Four stiffeners keep the lower frame of a cassette spin-dryer from swaying sideways with its rotor. Each stands in a corner of the frame's front or rear face, behind a lift-off panel that is held by magnets.

- Beside it is a post of mild-steel tube, 25 mm wide in the direction of sway and 50 mm deep, with 2.5 mm walls. Below is a sill, above a cross rail; they are 445 mm apart. All three are welded to each other.
- The rotor dries at 300 rpm. The machine's first critical speed should be about 460 rpm.
- The panel's back is 12 mm behind the frame's face. The panel reaches down to the sill and to 1.5 mm from the post. Two of its magnets, 12 mm in diameter, need a flat face to hold on to in that plane, 13 mm from the post and 60 and 360 mm above the sill.
- The panel's recessed handles stick out behind it from 111 mm off the post.
- 120 a year.

Sway bends the posts about their weak axis, so the stiffener should be a plate in the plane of the sway, joined to post, sill and rail. A flat plate also gives the magnets their steel, so one part does both jobs. It is welded from behind only: a bead on its front would hold the panel off, and the magnets with it.

It is laser-cut from 3 mm S235, 70 mm wide and 443 mm high, to fill all but 2 mm of the height between sill and rail. In its own plane the plate has a second moment of 3 x 70³ / 12 = 85,800 mm⁴. The post alone has about 34,000, so the plate by itself is more than twice as stiff as what it supports. The resulting critical speed still has to be measured.

At 70 mm it ends 41 mm short of the panel's handles. The two corners next to the post are cut off by 6 mm, to clear the weld beads where the post meets sill and rail. There are no holes or folds, and the same plate fits all four corners. A plate exactly as high as the 445 mm gap would have no play for the tolerance of a welded frame, so this one is 2 mm lower; the welds bridge the 1 mm left at each end.

The model, in FreeCAD:

```python
"""Post gusset. Welded to post, sill and cross rail, it keeps the frame from swaying with the rotor. The lower panel's magnets catch on it.

The origin is at the post, halfway between sill and rail; x points away from the post, y up."""

import FreeCAD as App
import Part
from FreeCAD import Vector

TUBE = 50
BASE_Z, MID_Z = 50, 545
SILL_Z = BASE_Z + TUBE
TAB_T = 3
GUSSET_PLAY = 1  # at each end, for the tolerance of the welded frame
POST_GUSSET, GUSSET_SNIPE = (0, 70, SILL_Z + GUSSET_PLAY, MID_Z - GUSSET_PLAY), 6


def size(box):
    return box[1] - box[0], box[3] - box[2]


w, h = size(POST_GUSSET)
plan = Part.makePolygon([
    Vector(GUSSET_SNIPE, -h / 2, 0),
    Vector(w, -h / 2, 0),
    Vector(w, h / 2, 0),
    Vector(GUSSET_SNIPE, h / 2, 0),
    Vector(0, h / 2 - GUSSET_SNIPE, 0),
    Vector(0, -h / 2 + GUSSET_SNIPE, 0),
    Vector(GUSSET_SNIPE, -h / 2, 0),
])

result = Part.Face(plan).extrude(Vector(0, 0, TAB_T))
Part.show(result)
```
